- Leads the exhaust of a fume hood from its fan, up through the roof, into the customer's duct.
- Heights are measured from the fan's top face; all parts share one vertical axis.
- Fan: a PVC housing with a socket of 250.2 mm bore, 20 mm deep, above an air passage of 242 mm.
- Roof: its upper face is at 56.2 mm and has a 280 mm hole.
- Duct: a hose or pipe socket of 250 mm bore, pushed down over this part through the roof's hole. A hose gets a clamp up to 12 mm wide, tightened from above the roof.
- The air carries corrosive fumes at 5 to 50 °C. At 100 Pa it pushes the duct off with 100 x 0.049 = 5 N.
- 600 a year.

A length of PVC pipe, 250 mm outside with a 4 mm wall, already has the duct's size. It resists the fumes and can be cemented into the fan's PVC socket. Its 242 mm bore continues the fan's passage without a step. The pipe is sawn to length and turned outside from end to end: the mouth to its shape, and all below it to 250 mm, since pipe of this size may be made 0.5 mm or more oversize and would then neither enter the 250.2 mm socket nor let a duct socket of 250 mm bore slide down over it.

The length is 105 mm: 20 in the socket and 85 above the fan. The top then stands 28.8 mm over the roof, which brings the clamp within reach. The duct can slide the full 85 mm down, since the roof's hole leaves 15 mm all round for its wall.

The mouth narrows by 1.5 mm in radius over its last 4 mm, to start a hose or socket. Below that is a groove 1.2 mm deep with a flat of 13 mm, between 6 and 19 mm above the roof. The clamp presses the hose into it, so the hose cannot creep off. The wall there is still 2.8 mm.

CAD program (FreeCAD, mm):

```python
"""Duct collar. z = 0 is its lower end, 20 mm below the fan's top face."""

import FreeCAD as App
import Part
from FreeCAD import Vector

DUCT_D = 250
COLLAR_L = 105
COLLAR_WALL = 4


def turned(*outline):
    """A round piece from its half section of (radius, z)."""
    points = [Vector(radius, 0, z) for radius, z in outline]
    section = Part.Face(Part.makePolygon(points + points[:1]))
    return section.revolve(Vector(0, 0, 0), Vector(0, 0, 1), 360)


COLLAR_MOUTH = [(DUCT_D / 2 - dr, COLLAR_L - dz) for dr, dz in ((1.5, 0), (0, 4), (0, 8), (1.2, 10), (1.2, 23), (0, 25))]  # lead-in, and a groove that a hose clamp bites into

r = DUCT_D / 2

result = turned((r - COLLAR_WALL, COLLAR_L), *COLLAR_MOUTH, (r, 0), (r - COLLAR_WALL, 0))
Part.show(result)
```
